The deck carries a field robot's battery and power parts on two base rails. Datum: its middle; x across, y to the rear, mm.

The rails are 20 wide at x ±135 and take M5 screws anywhere. Posts of 20 x 20 stand on them at y ±130, with brackets beyond, so past the posts only the space between the rails is free.

Fixings:
- battery tray, 160 x 175, at (0, 72); M5 bolts at (±100, 72)
- circuit board: four pressed standoffs at (−22 ±48, −81 ±45)
- its cover: M4 at (−22 ±68, −81 ±47.5)
- isolator (80, −138) and fuse (−65, −152): two M4 each, 30 apart in x, from below
- cable clamps: M4 at (±118, ±156)

The battery weighs 3.4 kg; allow 3 g for bumps. Wet, with fertiliser dust; hands reach in. 20 a year.

One flat sheet does it: 3 mm 5052, laser-cut. Between the posts it is 290 mm wide and lies on the rails, held by M5 screws at (±135, ±100). That part ends at y ±119, 1 mm short of the posts. From there to y ±165 it narrows to 248 mm and runs between the rails, again with 1 mm to spare.

A window of 130 x 130 mm under the battery tray saves about 0.13 kg and leaves the tray 15 mm to rest on at each side. At 3 g the battery presses with 100 N, 50 a side, about 53 mm from the rail. That is 2.7 Nm at the rail's edge, where the strip beside the window is 112 wide as far as the post, and 3 thick: 16 MPa.

The cover's screws get clinch nuts, since 3 mm is thin for M4 threads. The outline is deburred for hands, then the sheet is anodised.

The part in CadQuery (millimetres):

```python
"""Deck."""

import math
import cadquery as cq

BOTH = (1, -1)
SHEET = 3
CLEAR = {3: 3.4, 4: 4.5, 5: 5.5}
CLINCH_HOLE = 5.4
CELL = 20
BASE_WIDE = 290
RAIL_X = (BASE_WIDE - CELL) / 2
POST_Y = 130
DECK_Y, DECK_SCREW_Y = 165, 100
BATTERY, BATTERY_Y = (160, 170, 90), 72
STRAP_SCREW = 100
POWER_AT = (-22, -81)
POWER_HOLES = (48, 45)
POWER_SCREWS = (68, 47.5)
ISOLATOR_AT = (80, -138)
FUSE_AT = (-65, -152)
FOOT_PITCH = 30
CABLE_CLAMPS = {(s, e): (s * 118, e * (DECK_Y - 9)) for s in BOTH for e in BOTH}


def ring_of(pcd, count=4, start=45, at=(0, 0)):
    """Points on a bolt circle."""
    turns = [math.radians(start + 360 * k / count) for k in range(count)]
    return [(at[0] + pcd / 2 * math.cos(a), at[1] + pcd / 2 * math.sin(a)) for a in turns]


def power_holes():
    return [(s * POWER_HOLES[0], e * POWER_HOLES[1]) for s in BOTH for e in BOTH]


def power_screws():
    """One in each corner of the cover."""
    return [(s * POWER_SCREWS[0], e * POWER_SCREWS[1]) for s in BOTH for e in BOTH]


def on_deck(at, points):
    return [(at[0] + x, at[1] + y) for x, y in points]


def deck_units():
    """The screws that hold isolator, fuse and cable clamps from below."""
    return [*ring_of(FOOT_PITCH, 2, 0, ISOLATOR_AT), *ring_of(FOOT_PITCH, 2, 0, FUSE_AT), *CABLE_CLAMPS.values()]


def deck_screws():
    return [(s * RAIL_X, e * DECK_SCREW_Y) for s in BOTH for e in BOTH]


def strap_screws():
    return [(s * STRAP_SCREW, BATTERY_Y) for s in BOTH]


def rounded_plate(wide, deep, radius):
    return cq.Workplane("XY").box(wide, deep, SHEET, centered=(True, True, False)).edges("|Z").fillet(radius)


def deck_blank():
    return (
        rounded_plate(BASE_WIDE, 2 * POST_Y - CELL - 2, 3)
        .union(rounded_plate(BASE_WIDE - 2 * CELL - 2, 2 * DECK_Y, 5))
        .cut(rounded_plate(BATTERY[0] - 30, BATTERY[1] - 40, 10).translate((0, BATTERY_Y, 0)))  # under the tray
    )


result = (
    deck_blank()
    .faces(">Z")
    .workplane(origin=(0, 0, 0))
    .pushPoints(deck_screws() + strap_screws())
    .hole(CLEAR[5])
    .pushPoints(deck_units())
    .hole(CLEAR[4])
    .pushPoints(on_deck(POWER_AT, power_holes()))
    .hole(4.2)
    .pushPoints(on_deck(POWER_AT, power_screws()))
    .hole(CLINCH_HOLE)
)
```
